Design the pin that joins a push link to a crank disc on an outdoor interlock.

Zero is the disc's back face. The disc is 6 mm thick with a 10 mm hole, and the pin must turn freely in it. The link's end is a 6 mm plate, with its middle at 12.5 mm. It has a round seat of 13.2 mm from which an 8.4 mm slot leads away, and it must be held so firmly in that seat that it never slides along the slot. The worst push is about 1,330 N, square to the pin, when a lever is forced against the lock. Behind the disc only 6 mm are free; in front, a lever sweeps past at 50 mm. The joint turns through about 113 degrees, 2,000 times, in rain. We build 600 a year, with one in each.

Turning in the disc but fixed in the link, the pin is a row of steps on one axis, turned from C45 and zinc-coated.

The journal is 9.94 mm in the 10 mm hole. An 8 mm clip behind the disc holds it; the tail ends 3.7 mm behind the face, within the 6 mm allowed. An 18 mm shoulder runs on the disc's front with 0.2 mm of play, and gives the link a flat face at 9.5 mm.

A collar 13 mm across then fills the link's seat and is too thick for the slot. It is 5 mm long, 1 mm less than the plate, so that a nut on the M8 end, over a conical spring washer 18 mm across and 2 mm thick, clamps the plate hard against the shoulder. The washer must not be left out: the nut is 13 mm across flats, and over the 13.2 mm seat it would catch the plate only by its corners.

The push acts on the collar's middle, 6 mm in front of the disc. Bending at the journal is 1,330 × 6 / 96 mm³ = 83 MPa, which C45 carries without hardening.

The part in CadQuery (millimetres):

```python
"""Link pin."""

import cadquery as cq

RUN = 0.06  # taken off a shaft that turns
END_PLAY = 0.2
PITCH = {3: 0.5, 4: 0.7, 5: 0.8, 6: 1, 8: 1.25, 10: 1.5, 12: 1.75, 14: 1.5, 16: 2, 24: 3, 25: 1.5, 33: 1.5}
RELIEF = {8: (6.4, 2), 12: (9.4, 3), 16: (13, 3)}  # behind a thread: diameter, width
CLIP = {6: (12, 0.7), 8: (16, 1), 12: (23, 1.3)}  # groove: outside, thickness
LINK_Y = -454.5
LOCK_DISC, LOCK_DISC_Y = (51, 6), -442


def stepped(start, *steps, edge=(0.5, 0.5)):
    """The half section of a shaft from z = start through steps (diameter, to z). edge chamfers both ends (first, last)."""
    rim, z = [], start
    for d, to in steps:
        rim += [(d / 2, z), (d / 2, to)]
        z = to
    first, last, (a, b) = rim[0][0], rim[-1][0], edge
    rim = [(first - a, start), (first, start + a), *rim[1:-1], (last, z - b), (last - b, z)]
    return cq.Workplane("XZ").polyline([(0, start), *rim, (0, z)]).close()


def thread_tip(m):
    """The chamfer that starts a thread."""
    return round(0.7 * PITCH[m], 1)


def groove(d, size, at):
    """Steps of a shaft d for the groove of an E-clip, from z = at."""
    return (d, at), (size, at + CLIP[size][1] + 0.05)


def turned(section):
    return section.revolve(360, (0, 0, 0), (0, 1, 0))


LINK_FLAT = (-11, 76, 23, 6)
LINK_SEAT = 13  # the pin's collar sits in a round seat at the slot's end, and is too thick to enter the slot

shoulder, (neck, width), back = LOCK_DISC_Y - LINK_Y - LINK_FLAT[3] / 2, RELIEF[8], -END_PLAY - CLIP[8][1]

result = turned(
    stepped(
        back - 2.5,
        *groove(10 - RUN, 8, back),
        (10 - RUN, LOCK_DISC[1] + END_PLAY),
        (18, shoulder),
        (LINK_SEAT, shoulder + 5),
        (neck, shoulder + 5 + width),
        (8, shoulder + 17),
        edge=(0.5, thread_tip(8)),
    )
)
```
